This is the floor of a manipulator's turning fork, and also the floor of its air tank. Datum: the slew axis, with the arm pointing forward.

- Above: a round tank post, 170 x 4.5 mm, welded on the axis. The slew spindle's 80 mm end comes up through the floor and is welded in.
- Behind: two lugs for the lift cylinder, 265 mm back, between 46 and 58 mm either side and 90 mm long. They pull up with 15.1 kN at most. The arm's own weight keeps up a steady pull; a payload of 40 kg, levered 5 to 1, comes and goes all day.
- A guide plate stands 90 to 105 mm back, held from below by two M8 screws at 97.5 mm, 42 mm either side.
- An M12 stop rod screws in 156 mm back and 66 mm to the right.
- In front, underneath: a brake caliper on two M12 shoulder screws, 191 mm forward and 71 mm either side. Its adjusting stud, with an M10 nut, sticks up 10.5 mm from its top face, 150 mm forward, and it slides on from the front.

Water must drain from the tank to a G1/4 valve at the side. Thirty a year.

The cylinder's pull bends the tail upward about the post. Across the guide screws' holes, 167.5 mm from the load, the stress is 15,080 x 167.5 / 18,960 mm³ = 133 MPa in 25 mm plate. That is well under S355's yield. Only the payload's share of the pull repeats all day: 40 kg x 9.81 x 5, for the arm's leverage, is 1,960 N, or 17 MPa, which welded and drilled plate bears for good.

The thickness also makes the drain possible. A 6 mm hole goes down from the tank floor and meets another drilled in from the edge, whose G1/4 thread keeps nearly 6 mm of steel above and below it. Plasma leaves the edge rough and out of square, and the valve's washer would leak there. So the edge is spot-faced round the port, square to the thread, 22 mm across and 1 mm deep. That leaves 10 mm of thread for the valve's 8 mm stud.

The plate is plasma-cut, 528 mm long and 200 mm wide at the post, which leaves 15 mm outside the tube for the weld. Right behind the tube the guide plate stands only 5 mm away, so there the weld's leg is held to 4.5 mm. The tail tapers to 150 mm. The front ear widens to 174 mm for the caliper's screws, and a 25 mm notch, open to the front, lets the adjusting nut pass. The spindle's hole is bored to 80.4 mm. Threads are tapped after welding, and the fork is painted.

The part in build123d (millimetres):

```python
"""Fork foot. Its top is the floor of the reservoir, which drains through two drilled holes to its edge."""

import math
from build123d import *

G18, G14, G12, G34 = 9.73, 13.16, 20.96, 26.44  # ISO 228 pipe threads G1/8, G1/4, G1/2, G3/4
PITCH = {4: 0.7, 5: 0.8, 6: 1, 8: 1.25, 10: 1.5, 12: 1.75, 16: 2, 20: 2.5, G18: 0.907, G14: 1.337, G12: 1.814, G34: 1.814}
CLEAR = {4: 4.5, 5: 5.5, 6: 6.6, 8: 9, 10: 11, 12: 13.5, 16: 17.5, 20: 22}  # ISO 273, medium
SLIP = 0.2  # a round piece in the hole that it is slipped into, to be welded or clamped
DEPTH = {6: 14, 8: 20, 12: 17, G18: 8, G14: 11}  # of blind threads
DISC_D = 340
PAD_IN = 20
BRAKE_R = DISC_D / 2 - PAD_IN
CALIPER_BACK = 58
CALIPER_DEEP = 24
CALIPER_WING = 16
CALIPER_NOTCH = 25
GUIDE_PIN_X = 41
LARGE_BRAKE = dict(bore=100, side=113.5, length=94, holes=89, through=8.5, rod=25, out=8, thread=10, deep=16, push=3800, screw=(8, 110), pins=142)
FOOT_T = 25
FOOT_R = 100
FOOT_TAIL_X, FOOT_TAIL_W = -320, 150
DRAIN_Y, DRAIN_D = 65, 6  # in the floor of the reservoir
DRAIN_SEAT_D, DRAIN_SEAT_DEEP = 22, 1  # spot face in the plasma-cut edge, for the drain valve's washer
GUIDE_X = -102
RAIL_Y = 66
GUIDE_T = 12
GUIDE_SHOULDER = 3
GUIDE_SCREW_Y = 42
LIMIT_AT = (-156, -RAIL_Y)
SLEW_SPIGOT = 80
UNDER = (Align.CENTER, Align.CENTER, Align.MAX)
BACK = (0, 1, 0)
SIDES = (-1, 1)


def facing(origin, normal, x_dir=None):
    """The place whose z points along normal."""
    return Location(Plane(origin=origin, x_dir=x_dir, z_dir=normal) if x_dir else Plane(origin=origin, z_dir=normal))


def outline(*corners):
    """A closed outline through corners (x, y) or (x, y, radius)."""
    with BuildSketch() as flat:
        Polygon(*[corner[:2] for corner in corners], align=None)
        for x, y, *radius in corners:
            if radius:
                fillet(flat.vertices().sort_by_distance((x, y, 0))[0], radius[0])
    return flat.sketch


def drilled(diameter, depth, point=140):
    """A blind hole with its drill point, down from z = 0."""
    with BuildPart() as hole:
        with BuildSketch(Plane.XZ):
            Polygon((0, 0), (diameter / 2, 0), (diameter / 2, -depth), (0, -depth - diameter / 2 / math.tan(math.radians(point / 2))), align=None)
        revolve(axis=Axis.Z)
    return hole.part


def tap_drill(thread, pitch=None):
    return round(thread - (pitch or PITCH[thread]), 1)


def tapped(thread, depth=None):
    """A blind tapped hole, down from z = 0; its drill runs three pitches deeper."""
    depth = depth or DEPTH[thread]
    with BuildPart() as hole:
        add(drilled(tap_drill(thread), depth + 3 * PITCH[thread]))
        Cylinder(thread / 2, depth, align=UNDER)
    return hole.part


def holes(places, diameter):
    """Round holes, to take out of a sketch."""
    with BuildSketch() as flat:
        with Locations(*places):
            Circle(diameter / 2)
    return flat.sketch


def guide_pins(size, radius=0):
    return [(radius + GUIDE_PIN_X, side * size["pins"] / 2) for side in SIDES]


def mirrored(half):
    """The corners of an outline that is symmetric about x, from those above it."""
    return [*[(x, -y, *radius) for x, y, *radius in half[::-1]], *half]


def caliper_ear(size, radius):
    """The corners above x, from the tip inward, of the plate that carries a caliper whose pads stand at this radius."""
    wide = size["pins"] / 2 + CALIPER_WING
    return [(radius + CALIPER_BACK, wide, 8), (radius + CALIPER_DEEP, wide, 8), (radius - PAD_IN, size["holes"] / 2 + 12, 20)]


def caliper_seat(size, radius):
    """The M12 holes of the caliper's guide pins, and the notch that clears its adjusting nut."""
    with BuildSketch() as flat:
        add(holes(guide_pins(size, radius), 12))
        with Locations((radius + CALIPER_BACK, 0)):
            SlotCenterToCenter(2 * CALIPER_BACK, CALIPER_NOTCH)
    return flat.sketch


GUIDE_FOOT_SCREWS = [(GUIDE_X + (GUIDE_T - GUIDE_SHOULDER) / 2, side * GUIDE_SCREW_Y) for side in SIDES]
DRAIN_WELL, DRAIN_PORT, DRAIN_PORT_L = Pos(0, DRAIN_Y, FOOT_T), facing((0, FOOT_R, FOOT_T / 2), BACK), FOOT_R - DRAIN_Y + DRAIN_D

half = [*caliper_ear(LARGE_BRAKE, BRAKE_R), (FOOT_R - 5, LARGE_BRAKE["holes"] / 2 + 12, 20), (FOOT_R / 2, FOOT_R, 40), (GUIDE_X, FOOT_R),
        (FOOT_TAIL_X, FOOT_TAIL_W / 2, 12)]
with BuildPart() as foot:
    with BuildSketch():
        add(outline(*mirrored(half)))
        Circle((SLEW_SPIGOT + 2 * SLIP) / 2, mode=Mode.SUBTRACT)
        add(caliper_seat(LARGE_BRAKE, BRAKE_R), mode=Mode.SUBTRACT)
        add(holes([LIMIT_AT], 12), mode=Mode.SUBTRACT)
        add(holes(GUIDE_FOOT_SCREWS, CLEAR[8]), mode=Mode.SUBTRACT)
    extrude(amount=FOOT_T)
    with Locations(DRAIN_WELL):
        add(drilled(DRAIN_D, FOOT_T / 2, 118), mode=Mode.SUBTRACT)
    with Locations(DRAIN_PORT):
        add(drilled(DRAIN_D, DRAIN_PORT_L, 118), mode=Mode.SUBTRACT)
        add(tapped(G14), mode=Mode.SUBTRACT)
        Cylinder(DRAIN_SEAT_D / 2, DRAIN_SEAT_DEEP, align=UNDER, mode=Mode.SUBTRACT)

result = foot.part
```
